Each track of our exploration rover is driven by one short axle, so 60 a year. It takes torque from a gear inside a grease-filled case to a wheel outside in the mud.

Distances are from the inner bearing's inboard face:
- inner bearing, 15 mm bore: 0 to 9
- steel gear, 15 mm bore, 5 mm keyway: 10 to 20, with a 1 mm shim before it
- outer bearing, 15 mm bore: 22 to 31
- 15 mm lip seal: 32 to 39, where the case ends
- aluminium wheel hub, 15 mm bore, 5 mm keyway: 41 to 69

The wheel's load acts at 50: up to 1,000 N across the axle, with 15 N m peak torque, reversing. The wheel must be held both ways, yet slide off by hand in the field. The bearings stop the axle moving endways.

The wheel overhangs the outer bearing's middle by 23.5 mm. At 1,000 N that bends the 15 mm shaft with 23.5 N m, or 71 MPa; the torque adds 23 MPa of shear. 42CrMo4 carries this with room for the notches at keyways and grooves. It is turned from bar, then the keyways are milled and the wheel's end, from the inner circlip groove at 39.9 outward, is zinc plated against the damp. The rest is masked and relies on grease, which is also smeared on between the seal's lip and that groove: 0.008 mm of zinc would swell the bearing seats to 15.016 mm, and likewise the land beside the groove, over which the outer bearing must slide, and would wear off under the seal's lip. The hub's seat is turned to 14.964 mm, so that it measures 14.98 mm once plated.

A 20 mm collar, 2 mm wide, fills the space between gear and outer bearing. It keeps the gear in place and lets the bearings locate the axle endways.

At 15 N m each key carries 2,000 N. Ten millimetres of key will do in the steel gear. The aluminium hub gets 20 mm, which brings the pressure down to about 76 MPa.

Circlip grooves at each end of the hub hold the wheel. Beyond the inner groove the shaft is 14.98 mm, so the hub slides off by hand. The total length is 72.5 mm, with a 1 mm chamfer at each end.

CAD program (OpenSCAD, mm):

```openscad
// Drive axle, along z, which points outward to the wheel. The inner bearing's inboard face, the brief's zero, lies on z = 3. The collar parts the gear from the outer bearing; two circlips hold the wheel.

$fn = 96;

SLIP = 0.02;
TRACK_X = 203;
HUB_W = 38;
HUB_RECESS = 10;
HULL_W = 300;
GEAR_W = 10;
BORE = 15;
BEARING_W = 9;
HUB_SEAT = BORE - SLIP;
CLIP_GROOVE = 14.3;
CLIP_SLOT = 1.1;
KEY = 5;
KEY_SHAFT = 3;
HUB_KEY_L = 20;
GEAR_KEY_L = 10;
PLATE_T = 12;
CAVITY = 13;
SHIM_T = 1;  // picked on assembly to leave the axle 0.1 of end float
GEAR_Z = PLATE_T + SHIM_T;
COLLAR_D = 20;
COLLAR_Z = GEAR_Z + GEAR_W;
OUTER_BEARING_Z = PLATE_T + CAVITY;
WHEEL_Z = TRACK_X - HULL_W / 2;
WHEEL_IN = WHEEL_Z - HUB_W / 2;
WHEEL_OUT = WHEEL_Z + HUB_W / 2;
AXLE_END = WHEEL_OUT + 3.5;
AXLE_START = PLATE_T - BEARING_W;
INNER_CLIP_Z = WHEEL_IN + HUB_RECESS - CLIP_SLOT;
GEAR_KEY_Z = GEAR_Z + GEAR_W / 2;
HUB_KEY_Z = WHEEL_Z + HUB_RECESS / 2;

// The cutter of a shaft's keyway on +x, from its floor outward.
module key_seat(shaft, width, depth, length, z) {
    translate([shaft / 2 - depth, 0, z])
        rotate([0, 90, 0])
            linear_extrude(height = width)
                hull()
                    for (side = [-1, 1])
                        translate([side * (length - width) / 2, 0])
                            circle(d = width);
}

// Corners [radius, z] of a circlip's groove that starts at z, between shaft diameters d below and d_above above it.
function clip_groove(z, d, d_above) = [
    [d / 2, z],
    [CLIP_GROOVE / 2, z],
    [CLIP_GROOVE / 2, z + CLIP_SLOT],
    [d_above / 2, z + CLIP_SLOT]
];

difference() {
    rotate_extrude()
        polygon(concat(
            [
                [0, AXLE_START],
                [BORE / 2 - 1, AXLE_START],
                [BORE / 2, AXLE_START + 1],
                [BORE / 2, COLLAR_Z],
                [COLLAR_D / 2, COLLAR_Z],
                [COLLAR_D / 2, OUTER_BEARING_Z],
                [BORE / 2, OUTER_BEARING_Z]
            ],
            clip_groove(INNER_CLIP_Z, BORE, HUB_SEAT),
            clip_groove(WHEEL_OUT, HUB_SEAT, HUB_SEAT),
            [
                [HUB_SEAT / 2, AXLE_END - 1],
                [HUB_SEAT / 2 - 1, AXLE_END],
                [0, AXLE_END]
            ]
        ));

    key_seat(BORE, KEY, KEY_SHAFT, GEAR_KEY_L, GEAR_KEY_Z);
    key_seat(BORE, KEY, KEY_SHAFT, HUB_KEY_L, HUB_KEY_Z);
}
```
